- The end of a robot's hand is also used to push things along. This block makes the pushing end taller.
- Datum: midway between two 5.5 mm holes, 28 mm apart, in the face of the hand's plate.
- The plate is 50 mm wide and 14 thick, and ends 10 mm beyond the line of the holes. M5 screws can come only from its far side.
- Toward the hand's middle, a spacer stands 12 mm from that line.
- Push: up to 90 N, square to the plate's end.
- It counts toward the hand's weight limit.
- Dry factory air; 600 a year.

A plain block does this, milled from aluminium flat bar to keep the hand light, then tumbled and anodised.

It is 20 mm deep, so its front is flush with the plate's end and the two push as one face, 23 mm high. Its back stays 2 mm clear of the spacer. At 44 mm it is a little narrower than the plate.

The screws come from behind, so the block itself is tapped M5, right through its 9 mm. An M5 x 20 screw passes the 14 mm plate and takes hold over 6 mm, ending 3 mm below the free face. Two such screws, at some 4 kN each, hold about 1,200 N by friction, far above the 90 N, so it needs no dowel.

The model, in build123d:

```python
"""Pusher block."""

import math
from typing import NamedTuple
from build123d import *

PITCH = {2: 0.4, 2.5: 0.45, 3: 0.5, 4: 0.7, 5: 0.8, 6: 1, 8: 1.25, 12: 1.75}
LEAD_IN = 0.5
PUSHER = (20, 44, 9)
PUSHER_SCREWS = [(0, -14), (0, 14)]


class Cut(NamedTuple):
    """A machined feature, cut from its plane against the plane's z. Kinds: face, seat (a fit, with a lead-in), bore, drill, sink, notch (a sink that opens outward), slot (from one spot to the other), groove (round an island), ream, tap."""

    what: str
    kind: str
    plane: Plane
    d: float = 0
    depth: float = 0
    spots: tuple = ((0, 0),)
    island: float = 0


def top(z):
    return Plane.XY.offset(z)


def drilled_depth(cut):
    """A tapped hole is drilled three pitches deeper than its thread."""
    return cut.depth + 3 * PITCH[cut.d]


def machine(cuts):
    """Takes the machined features out of the part that is being built."""
    for cut in cuts:
        if cut.kind == "face":
            continue
        r = cut.d / 2
        if cut.kind == "notch":
            extrude([cut.plane * belt([(x, y, r), (1.2 * x, 1.2 * y, r)]) for x, y in cut.spots], cut.depth, dir=-cut.plane.z_dir, mode=Mode.SUBTRACT)
            continue
        if cut.kind == "slot":
            extrude(cut.plane * belt([(x, y, r) for x, y in cut.spots]), cut.depth, dir=-cut.plane.z_dir, mode=Mode.SUBTRACT)
            continue
        if cut.kind == "tap":
            core = r - PITCH[cut.d] / 2
            tool = [(r, 0), (r, -cut.depth), (core, -cut.depth), (core, -drilled_depth(cut)), (0, -drilled_depth(cut) - 0.36 * core)]
        elif cut.kind == "seat":
            tool = [(r + LEAD_IN, 0), (r, -LEAD_IN), (r, -cut.depth), (0, -cut.depth)]
        else:
            tool = [(r, 0), (r, -cut.depth), (0, -cut.depth)]
        hole = ring(cut.island, cut.d, -cut.depth, 0) if cut.island else turned([(0, 0), *tool])
        with Locations([cut.plane.location * Pos(*spot) for spot in cut.spots]):
            add(hole, mode=Mode.SUBTRACT)


def outline_of(points):
    """A face from corners (u, v) or (u, v, radius)."""
    face = Face(Wire.make_polygon([p[:2] for p in points]))
    for p in points:
        if len(p) > 2:
            face = face.fillet_2d(p[2], [face.vertices().sort_by_distance((*p[:2], 0))[0]])
    return face


def turned(profile):
    """A solid of revolution about z from (radius, z) corners."""
    return Solid.revolve(Plane.XZ * outline_of(profile), 360, Axis.Z)


def ring(bore, od, z0, z1):
    return turned([(bore / 2, z0), (od / 2, z0), (od / 2, z1), (bore / 2, z1)])


def belt(circles, grow=0, z=0):
    """The face inside a belt laid anticlockwise round circles (x, y, radius; hollow if negative)."""
    circles = [(Vector(x, y, z), r + grow) for x, y, r in circles]
    normals = []
    for (a, ra), (b, rb) in zip(circles, circles[1:] + circles[:1]):
        lean = round((ra - rb) / (b - a).length, 12)
        normals.append(math.atan2((b - a).Y, (b - a).X) - math.acos(lean))
    edges = []
    for k, (centre, r) in enumerate(circles):
        start, stop = normals[k - 1], normals[k]
        sweep = (stop - start) % math.tau if r > 0 else -((start - stop) % math.tau)
        ways = [Vector(math.cos(t), math.sin(t)) for t in (start, start + sweep / 2, stop)]
        edges.append(Edge.make_three_point_arc(*(centre + way * r for way in ways)))
        onward, r_onward = circles[(k + 1) % len(circles)]
        leave, arrive = centre + ways[2] * r, onward + ways[2] * r_onward
        if (arrive - leave).length > 1e-4:
            edges.append(Edge.make_line(leave, arrive))
    return Face(Wire(edges))


def pusher_cuts():
    return [Cut("plate screws", "tap", top(PUSHER[2]), 5, PUSHER[2] + 2, PUSHER_SCREWS)]


with BuildPart() as block:
    with BuildSketch():
        RectangleRounded(*PUSHER[:2], 2)
    extrude(amount=PUSHER[2])
    machine(pusher_cuts())

result = block.part
```
